Closing the back of a robot's elbow: a cover that hides the end of a motor and a loop of cable, and comes off for service. 400 a year. The arm is painted, and the two must look alike.

- The elbow's flat rear face is the datum. Its outline is a rounded section 106 mm wide and 102 high about the forearm axis, with a motor pod 65 mm wide below it, down to 84 mm.
- Threads in that face: M3 at 44 mm each side, 20 mm above the axis, and at 38 mm each side, 35 mm below.
- The motor, 40 mm square and centred 57 mm below the axis, ends 36 mm behind the face. The cable bundle turns just below the axis and reaches 32 mm back.
- The elbow swings about a cross axis 44 mm ahead of the face and 11 mm below the forearm axis. Nothing may reach further than 116 mm from it.

The swing decides the lower corner. Left square, it would come to 114 mm from the swing axis, 2 mm inside the limit, which is tight for a rough casting. Rounded to 11 mm, it stays at 110 mm. Above the motor only the cable needs room, so the back leans forward there like a roof. The cap is 44 mm deep and leaves about 4 mm behind the motor.

It is sand cast in A356 with 3.5 mm walls, so it takes the same paint as the arm. The sides taper toward the back, which lets the pattern draw and makes the elbow look finished.

The four screws sit in 9 mm wide notches that open to the outside, so a straight key reaches them and no head stands out. Under each head 9 mm of boss remains; M3 × 14 then has 5 mm of thread. Only rim, holes and notches are milled.

The model, in build123d:

```python
"""Elbow cap. The origin is on the forearm axis, straight above the swing axis: x runs forward, y to the left and z up. The elbow's rear face is at x = -44."""

import math
from collections import namedtuple
from functools import cache
from build123d import *

DRAFT = 1.1  # degrees; the cap's sides taper at twice this or more
SLOPE = math.tan(math.radians(DRAFT))
COVER_WALL = 3.5
LEAD_IN = 0.5
ELBOW_SECTION = (53, 51, 0.74)
ELBOW_BACK = -44
POD_WIDTH = 65
POD_BOTTOM = -84
POD_CORNER = 20
CAP_BACK = -88
PITCH = {2: 0.4, 3: 0.5, 4: 0.7, 5: 0.8, 6: 1.0, 8: 1.25}
CLEAR = {3: 3.4, 4: 4.5, 5: 5.5, 6: 6.6, 8: 9}
NOTCH = 9
CAP_SCREWS = [(44, 20), (-44, 20), (38, -35), (-38, -35)]
CAP_NOTCHES = (15, 165, -42, -138)
CAP_SEAT = ELBOW_BACK - 9


def chain(circles, grow=0.0):
    """A face whose edge runs anticlockwise round the circles (u, v, radius) and along their tangents."""
    circles = [(u, v, r + grow) for u, v, r in circles]
    headings = []
    for (u0, v0, r0), (u1, v1, r1) in zip(circles, circles[1:] + circles[:1]):
        sine = (r1 - r0) / math.hypot(u1 - u0, v1 - v0)
        headings.append(math.atan2(v1 - v0, u1 - u0) - math.asin(sine if abs(sine) < 1 - 1e-9 else round(sine)))
    edges = []
    for k, circle in enumerate(circles):
        on = lambda c, a: Vector(c[0] + c[2] * math.sin(a), c[1] - c[2] * math.cos(a))
        come, go = headings[k - 1], headings[k]
        turn = (go - come) % math.tau if circle[2] > 0 else -((come - go) % math.tau)
        edges.append(Edge.make_three_point_arc(on(circle, come), on(circle, come + turn / 2), on(circle, go)))
        start, end = on(circle, go), on(circles[(k + 1) % len(circles)], go)
        if (end - start).length > 1e-4:
            edges.append(Edge.make_line(start, end))
    return Face(Wire(edges))


def oblong(u0, u1, v0, v1, radius):
    return [(u0 + radius, v0 + radius, radius), (u1 - radius, v0 + radius, radius), (u1 - radius, v1 - radius, radius), (u0 + radius, v1 - radius, radius)]


def outline(circles, grow=0.0):
    if len(circles) > 1:
        return chain(circles, grow)
    u, v, radius = circles[0]
    return Face(Wire(Edge.make_circle(radius + grow, Plane((u, v, 0)))))


def ring_of(count, diameter, centre=(0, 0), start=0):
    turns = [math.radians(start + 360 * k / count) for k in range(count)]
    return [(centre[0] + diameter / 2 * math.cos(a), centre[1] + diameter / 2 * math.sin(a)) for a in turns]


def polar(radius, turn, centre=(0, 0)):
    return ring_of(1, 2 * radius, centre, turn)[0]


SIDE = Plane((0, 0, 0), (1, 0, 0), (0, -1, 0))  # u = x, v = z
END = Plane((0, 0, 0), (0, 1, 0), (1, 0, 0))  # u = y, v = z


def stack(plane, circles, levels):
    """A solid through the outline at each (height, growth)."""
    return Solid.make_loft([plane.offset(h) * outline(circles, grow).outer_wire() for h, grow in levels], ruled=True)


def rod(plane, at, diameter, h0, h1):
    return Solid.make_cylinder(diameter / 2, abs(h1 - h0), Plane(plane.from_local_coords((*at, min(h0, h1))), plane.x_dir, plane.z_dir))


def turned(profile, plane=Plane.XY):
    """A solid of revolution from (radius, height) corners."""
    return plane * Solid.revolve(Face(Wire.make_polygon([(r, 0, h) for r, h in profile])), 360, Axis.Z)


def quarters(x, half_width, half_height, fullness):
    """The four curves of a full, rounded section across x; top and bottom fall away from the middle, y = 0."""
    fall = fullness * half_width * SLOPE * 1.2
    poles = [(0, half_height), (fullness * half_width, half_height - fall), (half_width, fullness * half_height), (half_width, 0)]
    return [Edge.make_bezier(*[(x, a * y, b * z) for y, z in poles[::way]]) for a, b, way in ((1, 1, 1), (1, -1, -1), (-1, -1, 1), (-1, 1, -1))]


def tube(rows, grow=0.0):
    return Solid.make_loft([Wire(quarters(x, w + grow, h + grow, k)) for x, w, h, k in rows])


def arc_slot(plane, at, radius, width, start, end, h0, h1):
    """A slot with round ends along an arc, or a ring if the arc closes."""
    if end - start >= 360:
        return rod(plane, at, 2 * radius + width, h0, h1) - rod(plane, at, 2 * radius - width, h0, h1)
    path = Edge.make_three_point_arc(*[polar(radius, turn, at) for turn in (start, (start + end) / 2, end)])
    return Solid.extrude(plane.offset(h0) * Face(Wire([path]).offset_2d(width / 2)), plane.z_dir * (h1 - h0))


def prism(plane, circles, h0, h1, grow=0.0):
    return Solid.extrude(plane.offset(h0) * outline(circles, grow), plane.z_dir * (h1 - h0))


POD_SECTION = oblong(-POD_WIDTH / 2, POD_WIDTH / 2, POD_BOTTOM, -5, POD_CORNER)
POD_SECTION.insert(1, (0, POD_BOTTOM + POD_CORNER - 0.3, POD_CORNER))


@cache
def cap_skin(inset=0.0, rim=ELBOW_BACK):
    """The back of the elbow: housing and pod run on, and end in a roof-shaped face."""
    half_width, half_height, fullness = ELBOW_SECTION
    taper = lambda x: (x - ELBOW_BACK) * SLOPE * 2 - inset
    roof = [(30, 60, 9), (ELBOW_BACK + 10, 44, 12), (CAP_BACK + 25, -24, 25), (CAP_BACK + 12, -75, 11), (30, -86, 9)]
    with BuildPart() as skin:
        add(tube([(x, half_width + 3.5 * taper(x) + 2.5 * inset, half_height + taper(x), fullness) for x in (CAP_BACK - 5, rim)]))
        add(stack(END, POD_SECTION, [(x, taper(x)) for x in (CAP_BACK - 5, rim)]))
        extrude(SIDE * chain(roof, -inset), amount=70, both=True, mode=Mode.INTERSECT)
        if not inset:
            back = [e for f in skin.faces() if f.geom_type in (GeomType.PLANE, GeomType.CYLINDER) and f.center().X < ELBOW_BACK for e in f.edges()]
            fillet([e for e in back if back.count(e) == 1 and e.center().X < ELBOW_BACK], 3)
    return skin.part


Flat = namedtuple("Flat", "name area top level")  # area: u0, u1, v0, v1
Pocket = namedtuple("Pocket", "name shape top floor cored", defaults=(False,))
Track = namedtuple("Track", "name at radius width start end top floor")
Bore = namedtuple("Bore", "name at d top floor cored fit", defaults=(0, False))  # a fit is H7 and has a lead-in
Sunk = namedtuple("Sunk", "name points d top floor")
Drilled = namedtuple("Drilled", "name points d top floor fit", defaults=(False,))
Reamed = namedtuple("Reamed", "name points d top depth")  # blind
TAP_RUNOUT = 3  # pitches of drilled hole under a thread
Tapped = namedtuple("Tapped", "name points size top depth through runout", defaults=(False, TAP_RUNOUT))
Backface = namedtuple("Backface", "name points d level width hole")  # a seat that looks away from the spindle
PLANES = {"X": (END, 1), "Y": (SIDE, -1), "Z": (Plane.XY, 1)}
REAM_STOCK, REAM_RUNOUT = 0.2, 0.7


def removed(side, cut):
    """The solids that one feature takes away."""
    plane, sense = PLANES[side[1]]
    out = sense * (1 if side[0] == "+" else -1)
    spun = lambda at, profile: turned([(r, out * h) for r, h in profile], Plane(plane.from_local_coords((*at, 0)), plane.x_dir, plane.z_dir))
    high = lambda level: level * sense * out
    if isinstance(cut, Flat):
        u0, u1, v0, v1 = cut.area
        return [Solid.extrude(plane.offset(sense * cut.level) * Face(Wire.make_polygon([(u0, v0), (u1, v0), (u1, v1), (u0, v1)])), plane.z_dir * (sense * (cut.top - cut.level) + out))]
    if isinstance(cut, Pocket):
        return [prism(plane, cut.shape, sense * cut.floor, sense * cut.top + out * 0.5)]
    if isinstance(cut, Track):
        return [arc_slot(plane, cut.at, cut.radius, cut.width, cut.start, cut.end, sense * cut.floor, sense * cut.top + out * 0.5)]
    if isinstance(cut, Backface):
        return [rod(plane, at, cut.d, sense * cut.level, sense * cut.level - out * cut.width) for at in cut.points]
    top = high(cut.top)
    if isinstance(cut, (Tapped, Reamed)):
        size, stock, runout = (cut.d, REAM_STOCK, REAM_RUNOUT) if isinstance(cut, Reamed) else (cut.size, PITCH[cut.size], cut.runout * PITCH[cut.size])
        r, core, end = size / 2, (size - stock) / 2, top - cut.depth
        tip = end - runout
        below = [(r, end - 0.2), (0, end - 0.2)] if isinstance(cut, Tapped) and cut.through else [(r, end), (core, end), (core, tip), (0, tip - core * math.tan(math.radians(20)))]
        return [spun(at, [(0, top + 0.2), (r, top + 0.2), *below]) for at in cut.points]
    r, floor = cut.d / 2, high(cut.floor)
    mouth = [(r + LEAD_IN + 0.2, top + 0.2), (r, top - LEAD_IN)] if isinstance(cut, Bore) and cut.fit else [(r, top + 0.2)]
    return [spun(at, [(0, top + 0.2), *mouth, (r, floor), (0, floor)]) for at in ([cut.at] if isinstance(cut, Bore) else cut.points)]


def machine(sides):
    """Cuts the features out of the part that is being built: faces and seats first, then the holes."""
    features = [(side, cut) for side, cuts in sides.items() for cut in cuts]
    for kinds in ((Flat,), (Pocket, Bore, Sunk, Backface), (Track, Drilled, Reamed, Tapped)):
        tools = [solid for side, cut in features if isinstance(cut, kinds) for solid in removed(side, cut)]
        if tools:
            add(tools, mode=Mode.SUBTRACT)


def hollow(outside, *cores):
    """Casts the part that is being built."""
    add(outside)
    for core in cores:
        add(core, mode=Mode.SUBTRACT)


def notches(screws, ways, radius, length=7):
    return [[(u, v, radius), (u + length * math.cos(math.radians(way)), v + length * math.sin(math.radians(way)), radius)] for (u, v), way in zip(screws, ways)]


CAP_CUTS = {"+X": [Flat("rim", (-60, 60, POD_BOTTOM - 8, 58), ELBOW_BACK + 2, ELBOW_BACK), Drilled("screw holes", CAP_SCREWS, CLEAR[3], ELBOW_BACK, CAP_SEAT - 0.5)],
            "-X": [Pocket("notch for a screw", notch, CAP_BACK, CAP_SEAT) for notch in notches(CAP_SCREWS, CAP_NOTCHES, NOTCH / 2)]}


@cache
def elbow_cap_blank():
    rim = ELBOW_BACK + 2
    with BuildPart() as room:
        add(cap_skin(COVER_WALL, rim + 1))
        add([stack(END, boss, [(rim + 2, 0), (CAP_BACK, 1.2)]) for boss in notches(CAP_SCREWS, CAP_NOTCHES, 6.8, 12)], mode=Mode.SUBTRACT)
    return cap_skin(0, rim), room.part


@cache
def make_elbow_cap():
    with BuildPart() as cap:
        hollow(*elbow_cap_blank())
        machine(CAP_CUTS)
    return cap.part


result = make_elbow_cap()
```
